We need the front closure of a spring balancer. Take the barrel's front face as zero, outward positive.

The barrel has a 210 bore and twelve M12 threads on a 266 circle, in four groups of three, 14° apart, centred on the diagonals. Two nested coil springs press on the closure from inside with 18 kN. The outer one is 200 outside, the inner one 146 outside and 114 inside, and the inner one must be kept central.

A 60 mm rod slides out through the middle in a separate gland, which has an 80 spigot 36 long and a 124 flange with six M8 screws on a 104 circle. At the end of travel a buffer ring on the rod, 59 by 95, strikes the inside with 73 kN.

The balancer swings between walls 317 apart. 200 a year, outdoors never, dust always.

Spring and buffer both push this plate off the barrel, with 18 + 73 = 91 kN at worst. Shared by twelve M12 that is 7.6 kN each, well below what they clamp with.

I make it a ductile iron sand casting with a cored bore, milled on both sides. The plate is 34 thick. Counterbores 12 deep sink the screw heads and leave 22 under them.

A 209.8 spigot, 6 long, centres it in the barrel, and its face is the springs' seat. From there a 110 hub stands 14 further in, inside the inner spring with 2 to spare all round, and its end meets the buffer ring. The gland's 80 bore comes from the front, where a low raised face gives its flange a clean seat.

The outline is a 296 circle cut to 256 across the flats. The screws sit on the diagonals, so the flats remove only idle iron.

Beside the raised face the front carries a warning in cast-in letters, 10 high: SPRINGS UNDER LOAD, OPEN ONLY IN A PRESS. Even with the rod fully home the springs push with nearly 6 kN and need another 155 to go slack, but the M12x45 screws let go after 23, and the plate then flies off at whoever undoes them. A bare plate would give no hint of that, and a label could come off. The letters stand 1 proud, which is 1 below the gland's seat, so the mill passes over them. They only warn: the press is what keeps the plate in hand. It is closed in a press too.

The part in CadQuery (millimetres):

```python
"""Front plate."""

import math
import cadquery as cq

DRAFT, STOCK = 2, 3  # degrees; machining stock on castings
SPIGOT_PLAY = 0.2
PITCH = {8: 1.25}
TAP_DRILL = {8: 6.8}
CLEARANCE = {12: 13.5}


def polar(radius, angle, about=(0, 0)):
    return (about[0] + radius * math.cos(math.radians(angle)), about[1] + radius * math.sin(math.radians(angle)))


def circle_of(count, radius, first=0, about=(0, 0)):
    return [polar(radius, first + 360 * k / count, about) for k in range(count)]


def groups_of(count, first, pattern):
    """A group of (radius, angle) holes, repeated round the axis."""
    return [polar(r, first + a + 360 * k / count) for k in range(count) for r, a in pattern]


BARREL_BORE = 210
FRONT_PLATE = 34
PLATE_HALF = 128
PLATE_R = 148
PLATE_SCREWS = groups_of(4, 45, [(133, -14), (133, 0), (133, 14)])
GLAND_D = 80
GLAND_SCREWS = circle_of(6, 52)
PLATE_SPIGOT = 6
PLATE_HUB = 14
SPRING_HUBS = (110, 154)
WARNING = [("SPRINGS UNDER LOAD", 86), ("OPEN ONLY IN A PRESS", 70)]  # cast on the front: each line, and its foot's distance from the middle
LETTER, STROKE, RELIEF = (6, 10, 8), 1.6, 1  # a letter's width, height and spacing; its strokes' width; how far it stands proud
# The strokes of each letter, from point to point of a keypad with 1 at the lower left and 9 at the upper right
LETTERS = {"A": "1793 46", "D": "178621", "E": "9713 46", "G": "971365", "I": "82", "L": "713", "N": "1739", "O": "17931", "P": "17964",
           "R": "17964 53", "S": "974631", "U": "7139", "Y": "752 95", " ": ""}


def tapped(m, thread):
    """A tapped hole's tool, from the face at z = 0 down to the drill's point."""
    r, depth = TAP_DRILL[m] / 2, thread + 2 * PITCH[m]
    return (
        cq.Workplane("XZ")
        .polyline([(0, 0), (m / 2, 0), (m / 2, -thread), (r, -thread), (r, -depth), (0, -depth - r / math.tan(math.radians(70)))])
        .close()
        .revolve(360, (0, 0, 0), (0, 1, 0))
        .val()
    )


def stroke(sketch, a, b):
    """A straight stroke from a to b, with square ends that fill the letter's corners."""
    angle = math.degrees(math.atan2(b[1] - a[1], b[0] - a[0]))
    middle = cq.Vector((a[0] + b[0]) / 2, (a[1] + b[1]) / 2, 0)
    return sketch.push([cq.Location(middle, cq.Vector(0, 0, 1), angle)]).rect(math.dist(a, b) + STROKE, STROKE)


def warning():
    """The letters on the front, upright when x points up. Their draft is left out."""
    (width, height, spacing), letters = LETTER, cq.Sketch()
    for line, foot in WARNING:
        for k, letter in enumerate(line):
            x, y = spacing * (k - (len(line) - 1) / 2), foot + height / 2
            for path in LETTERS[letter].split():
                keys = [divmod(int(key) - 1, 3) for key in path]
                points = [(x + (column - 1) * (width - STROKE) / 2, y + (row - 1) * (height - STROKE) / 2) for row, column in keys]
                for a, b in zip(points, points[1:]):
                    letters = stroke(letters, a, b)
    upright = cq.Plane((0, 0, FRONT_PLATE - 1), (0, -1, 0), (0, 0, 1))
    return cq.Workplane(upright).placeSketch(letters.clean()).extrude(1 + RELIEF)


GLAND_FACE, GLAND_SPIGOT = FRONT_PLATE + 2, 36

# The plate with its corners cut; the draft starts at the raw casting's back
drawn_in = (PLATE_SPIGOT + STOCK) * math.tan(math.radians(DRAFT))
side = 2 * (PLATE_HALF - drawn_in)
plate = (
    cq.Workplane("XY")
    .rect(side, side)
    .extrude(FRONT_PLATE, taper=DRAFT)
    .intersect(cq.Workplane("XY").circle(PLATE_R - drawn_in).extrude(FRONT_PLATE, taper=DRAFT))
)

# Boss for the gland, spigot, and the spring's hub
boss = cq.Workplane(obj=cq.Solid.makeCone(64, 63.5, 3, pnt=cq.Vector(0, 0, FRONT_PLATE - 1)))
spigot = cq.Workplane("XY").circle((BARREL_BORE - SPIGOT_PLAY) / 2).extrude(-PLATE_SPIGOT)
hub = cq.Workplane("XY").circle(SPRING_HUBS[0] / 2).extrude(-PLATE_SPIGOT - PLATE_HUB)
plate = plate.union(boss).union(spigot).union(hub)

# Bore for the gland
gland_face = cq.Workplane("XY", origin=(0, 0, GLAND_FACE))
plate = plate.cut(gland_face.circle(GLAND_D / 2 - STOCK).extrude(-GLAND_FACE - PLATE_SPIGOT - PLATE_HUB - 1))
plate = plate.cut(gland_face.circle(GLAND_D / 2).extrude(-GLAND_SPIGOT - 1))
plate = plate.faces(">Z").edges(cq.selectors.RadiusNthSelector(0)).chamfer(1)

# Counterbored plate screws and tapped gland screws
gland_tap = tapped(8, 18)
plate = (
    plate.copyWorkplane(cq.Workplane("XY", origin=(0, 0, FRONT_PLATE)))
    .pushPoints(PLATE_SCREWS)
    .cboreHole(CLEARANCE[12], 20, 12)
    .copyWorkplane(cq.Workplane("XY", origin=(0, 0, GLAND_FACE)))
    .pushPoints(GLAND_SCREWS)
    .cutEach(lambda loc: gland_tap.moved(loc), True)
)

result = plate.union(warning())
```
